This upright joins the guided foot of a measuring bridge to its beam. The far upright gives no sideways hold, so this one alone keeps the beam square.

- Datum: front dowel on the foot; x right, y back, z up.
- Foot, z 0: 6 mm dowels at y 0 and 219; M8 screws at x ±28 beside each.
- Beam, z 716.5: the same pattern at y 65 and 130, screwed from below. The foot's dowels are pressed into the foot; these are pressed into the upright, and slide in the beam.
- Yaw: 60 N m; stiffness at least 300 kN m/rad. Weight carried: 450 N.
- Room: x -66 to 50. Above z 50, y runs from 13 to 170 at the top and 270 at the foot.
- Left cover: two M4 screws, driven from the right, at y 98, z 386.5 and 673.5. Their nuts end at x -62.2.
- Right panel: M4 posts at y 37 and 155, z 475.5, seated at x 47.
- Rear: air distributor, two M4 screws 60 mm apart, near z 126.
- 200 a year.

Yaw stiffness decides the shape: a closed box. With 8 mm walls, its middle line at half height is about 101 x 155 mm. That gives a torsion constant of 15 million mm⁴, and some 580 kN m/rad over the length, before openings.

A hollow, tapered box with thick ends suits sand casting in A356 round one core. The core's prints pass through three windows in the right wall. Two are 60 mm square. The top one, 100 x 48 mm, also lets a key reach the beam's screws; it and the middle one serve the cover's. Draft is 1.5°, with the parting at the outer wall.

Both ends are milled square, and are 16 mm thick under the screw heads. Ears at the foot put the lower screws outside the box, where a key reaches them. Strips are milled flat under the screw heads. At the foot one dowel has a round hole and the other a slot, so their spacing needn't match exactly.

CAD program (CadQuery, mm):

```python
"""Right leg. A closed box, since it alone holds the beam square. The mould parts at its outer wall.

The brief's datum, the front dowel on the foot, is at x -12, y -65, z 33.5 here; the axes point the same way.
"""

import math
import cadquery as cq

DOWEL_SEAT = 5.98
DOWEL_SLIP = 6.03
DOWEL_OUT, DOWEL_SLOT = 12, 1  # how far it stands out, and the play along the slot that takes the second of a pair

FOOT_Y, BEAM_Y, BEAM_RISE = 595, 482, 750
PAD_GAP = 17.5
FOOT_WALL = 16
FOOT_TOP = PAD_GAP + FOOT_WALL
LEG_X, LEG_FRONT, LEG_BACK, LEG_WALL, LEG_FLANGE, LEG_DRAFT, LEG_SEAT_X = (-74, 35), -47, (136, 97), 8, 16, 1.5, -52
LEG_SLOPE = math.degrees(math.atan((LEG_BACK[0] - LEG_BACK[1]) / (BEAM_RISE - FOOT_TOP)))
LEG_BOLT_X, LEG_BOLT_Y, BEAM_BOLT_Y, LEG_EAR = (-40, 16), (LEG_FRONT - 18, LEG_BACK[0] + 18), (113, 178), 12
LEG_WINDOW_Y, LEG_WINDOW_Z, LEG_WINDOW_D, LEG_TOP_WINDOW = 33, (150, 420, 707), 60, (100, 48)  # for the core's prints, and to reach the screws
LEG_DOWEL_X = -12
LEG_TOP_Y = [y + BEAM_Y - FOOT_Y for y in BEAM_BOLT_Y]
LEG_STOCK = 5
LEG_SEAT_STOCK = 2
BOLT_HOLE, BOND_HOLE, POST_HOLE = 9, 5.5, 4
THROUGH = 1  # how far a drill runs on into the hollow


def drafted(x, depth, corners, radii):
    """A block with its broad end at x, narrowing to the left, with a radius for each corner."""
    broad = cq.Wire.makePolygon([cq.Vector(y, z, 0) for y, z in corners], close=True)
    for (y, z), r in zip(corners, radii):
        corner = min(broad.Vertices(), key=lambda v: (v.Center() - cq.Vector(y, z, 0)).Length)
        broad = broad.fillet2D(r, [corner])
    inset = depth * math.tan(math.radians(LEG_DRAFT))
    narrow = broad.offset2D(-inset, "intersection")[0].moved(cq.Location((0, 0, -depth)))
    solid = cq.Solid.makeLoft([broad, narrow], True)
    return cq.Workplane(obj=solid.moved(cq.Location(cq.Plane.named("YZ", (x, 0, 0)))))


def leg_back(z):
    return LEG_BACK[0] + (LEG_BACK[1] - LEG_BACK[0]) * (z - FOOT_TOP) / (BEAM_RISE - FOOT_TOP)


def leg_block():
    """The outside as it is cast, with an ear for the bolts at each end of its base."""
    base, ear, top = FOOT_TOP - LEG_STOCK, FOOT_TOP + LEG_FLANGE + LEG_STOCK, BEAM_RISE + LEG_STOCK
    toe, heel = LEG_BOLT_Y[0] - LEG_EAR, LEG_BOLT_Y[1] + LEG_EAR
    corners = [(toe, base), (heel, base), (heel, ear), (leg_back(ear), ear), (leg_back(top), top), (LEG_FRONT, top), (LEG_FRONT, ear), (toe, ear)]
    return drafted(LEG_X[1], LEG_X[1] - LEG_X[0], corners, [4, 4, 5, 6, 8, 8, 6, 5])


def leg_hollow():
    z0, z1 = FOOT_TOP + LEG_FLANGE - LEG_STOCK, BEAM_RISE - LEG_FLANGE - LEG_SEAT_STOCK
    corners = [(LEG_FRONT + LEG_WALL, z0), (leg_back(z0) - LEG_WALL, z0), (leg_back(z1) - LEG_WALL, z1), (LEG_FRONT + LEG_WALL, z1)]
    hollow = drafted(LEG_X[1] - LEG_WALL, LEG_X[1] - LEG_X[0] - 2 * LEG_WALL, corners, [10] * 4)
    hollow = hollow.faces("|X").edges().fillet(4)
    sizes = [(LEG_WINDOW_D, LEG_WINDOW_D)] * 2 + [LEG_TOP_WINDOW]
    for z, size in zip(LEG_WINDOW_Z, sizes):
        opening = cq.Workplane("YZ", origin=(LEG_X[1], LEG_WINDOW_Y, z)).rect(*size).extrude(-LEG_WALL - 4).edges("|X").fillet(20)
        hollow = hollow.union(opening)
    return hollow


def leg_seats():
    """The strips that are milled under the bolts' heads: from y, to y, the cutter's height."""
    top, ear = LEG_TOP_Y, FOOT_TOP + LEG_FLANGE + 10
    return (LEG_BOLT_Y[0] - LEG_EAR, LEG_BOLT_Y[0] + 7, ear), (LEG_BOLT_Y[1] + LEG_EAR, LEG_BOLT_Y[1] - 7, ear), (top[0] - 7, top[1] + 7, BEAM_RISE - LEG_FLANGE - 10)


leg = leg_block().cut(leg_hollow())

# the base and the top, milled to height
leg = leg.intersect(cq.Workplane("XY", origin=(0, 0, FOOT_TOP)).rect(400, 400).extrude(BEAM_RISE - FOOT_TOP))

for y0, y1, z in leg_seats():
    seat = cq.Workplane("YZ", origin=(LEG_SEAT_X, (y0 + y1) / 2, z)).slot2D(abs(y1 - y0) + 20, 20).extrude(LEG_X[1] - LEG_SEAT_X)
    leg = leg.cut(seat)

# bolts and dowels to the foot; the slot takes the second dowel of the pair, and points at the first
base = cq.Workplane("XY", origin=(0, 0, FOOT_TOP))
leg = (
    leg.cut(base.pushPoints([(x, y) for x in LEG_BOLT_X for y in LEG_BOLT_Y]).circle(BOLT_HOLE / 2).extrude(LEG_FLANGE + THROUGH))
    .cut(base.center(LEG_DOWEL_X, LEG_BOLT_Y[0]).circle(DOWEL_SLIP / 2).extrude(LEG_FLANGE + THROUGH))
    .cut(
        cq.Workplane("XY", origin=(LEG_DOWEL_X, LEG_BOLT_Y[1], FOOT_TOP))
        .slot2D(DOWEL_SLOT + DOWEL_SLIP, DOWEL_SLIP, 90)
        .extrude(DOWEL_OUT + 1)
    )
)

# bolts and dowels to the beam
top = cq.Workplane("XY", origin=(0, 0, BEAM_RISE))
leg = (
    leg.cut(top.pushPoints([(x, y) for x in LEG_BOLT_X for y in LEG_TOP_Y]).circle(BOLT_HOLE / 2).extrude(-LEG_FLANGE - THROUGH))
    .cut(top.pushPoints([(LEG_DOWEL_X, y) for y in LEG_TOP_Y]).circle(DOWEL_SEAT / 2).extrude(-LEG_FLANGE - THROUGH))
)

# panel posts in the outer wall, bond nuts in the inner one
leg = (
    leg.cut(
        cq.Workplane("YZ", origin=(LEG_X[1], 0, 0))
        .pushPoints([(y, 509) for y in (-28, 90)])
        .circle(POST_HOLE / 2)
        .extrude(-LEG_WALL - THROUGH)
    )
    .cut(
        cq.Workplane("YZ", origin=(LEG_X[0], 0, 0))
        .pushPoints([(LEG_WINDOW_Y, z) for z in LEG_WINDOW_Z[1:]])
        .circle(BOND_HOLE / 2)
        .extrude(LEG_WALL + THROUGH)
    )
)

# the distributor's screws, square to the sloping and drafted back
distributor = (
    cq.Location((LEG_X[1], LEG_BACK[0], FOOT_TOP))
    * cq.Location((0, 0, 0), (1, 0, 0), LEG_SLOPE)
    * cq.Location((0, 0, 0), (0, 0, 1), LEG_DRAFT)
    * cq.Location(cq.Plane((-30, 0, 126), (0, 0, 1), (0, 1, 0)))
)
leg = leg.cut(
    cq.Workplane(cq.Plane(distributor))
    .workplane(offset=1)
    .pushPoints([(x, 0) for x in (-30, 30)])
    .circle(POST_HOLE / 2)
    .extrude(-LEG_WALL - 2 - THROUGH)
)

result = leg
```
